- Passes the drive from a small gearmotor's pinion to the wheel that tilts a camera.
- Pinion: 14 teeth. Wheel: 20 teeth. Both module 0.5, 20° pressure angle, acetal, 1.5 wide, axes 16.0 apart.
- It runs on a fixed plastic pin of 2.0 diameter on the line between them, 8.75 from the wheel's axis.
- Space along the pin: 1.8 between two plastic faces.
- The motor's clutch slips at 15 N mm on the pinion. Speed is about 20 rpm, in short moves.
- No grease, dry air, up to 40 °C.
- 200,000 a year.

The centre distances leave a pitch radius of 8.75 - 5.0 = 3.75 mm, which is 15 teeth of module 0.5. Its tooth count doesn't change the ratio.

Acetal runs dry on a plastic pin, and a gear this small is moulded complete. The teeth are 1.5 mm wide like their mates, which leaves 0.3 mm in all along the pin.

The clutch sets the worst load: 15 / 3.5 = 4.3 N on a tooth. The drawn tooth is 0.71 mm thick at its root. With the whole load at the tip, 1.125 mm further out, the root sees at most 6 x 4.3 x 1.125 / (1.5 x 0.71²) = 38 MPa. Acetal yields at about 50 MPa at 40 °C, so it carries this on a smooth root.

An idler's teeth bend both ways, though, and cracks would start in sharp root corners, so each root corner has a radius of 0.12 mm. That stays within the 0.125 mm between the root and the mates' tips.

The bore is 2.1 mm, so the gear turns freely on its pin. Each tooth is thinned by 0.04 mm. With mates cut the same way, a mesh has 0.08 mm of backlash and doesn't bind when the mouldings vary.

The part in build123d (millimetres):

```python
"""Tilt idler."""

import math
from build123d import *

MODULE = 0.5
IDLER_TEETH = 15
GEAR_W = 1.5
TRAIN_RISE = 20.0
IDLER_PIN_D = 2.0
BACKLASH = 0.08
IDLER_PLAY = 0.1
ROOT_R = 0.12  # the teeth bend both ways and would crack from sharp root corners


def circle(d, *centres):
    with BuildSketch(mode=Mode.PRIVATE) as sketch:
        with Locations(*(centres or [(0, 0)])):
            Circle(d / 2)
    return sketch.sketch


def polar(radius, angle, at=(0, 0)):
    return (at[0] + radius * math.cos(math.radians(angle)), at[1] + radius * math.sin(math.radians(angle)))


teeth = IDLER_TEETH
first = TRAIN_RISE
bore = circle(IDLER_PIN_D + IDLER_PLAY)

pitch = MODULE * teeth / 2
base, tip, root = pitch * math.cos(math.radians(20)), pitch + MODULE, pitch - 1.25 * MODULE
involute = lambda r: math.tan(math.acos(base / r)) - math.acos(base / r)
half = lambda r: math.degrees((math.pi * MODULE - BACKLASH) / 4 / pitch + involute(pitch) - involute(max(r, base)))
with BuildPart() as gear:
    with BuildSketch() as plan:
        with BuildLine():
            for k in range(teeth):
                a = first + 360 * k / teeth
                flanks = [[polar(r, a + way * half(r)) for r in (root, base, (base + tip) / 2, tip)] for way in (-1, 1)]
                for flank in flanks:
                    Line(*flank[:2])
                    ThreePointArc(*flank[1:])
                Line(flanks[0][3], flanks[1][3])
                Line(flanks[1][0], polar(root, a + 360 / teeth - half(root)))
        make_face()
        fillet(plan.vertices().filter_by(lambda v: math.hypot(v.X, v.Y) < root + 0.01), ROOT_R)
        add(bore, mode=Mode.SUBTRACT)
    extrude(amount=GEAR_W)

result = gear.part
```
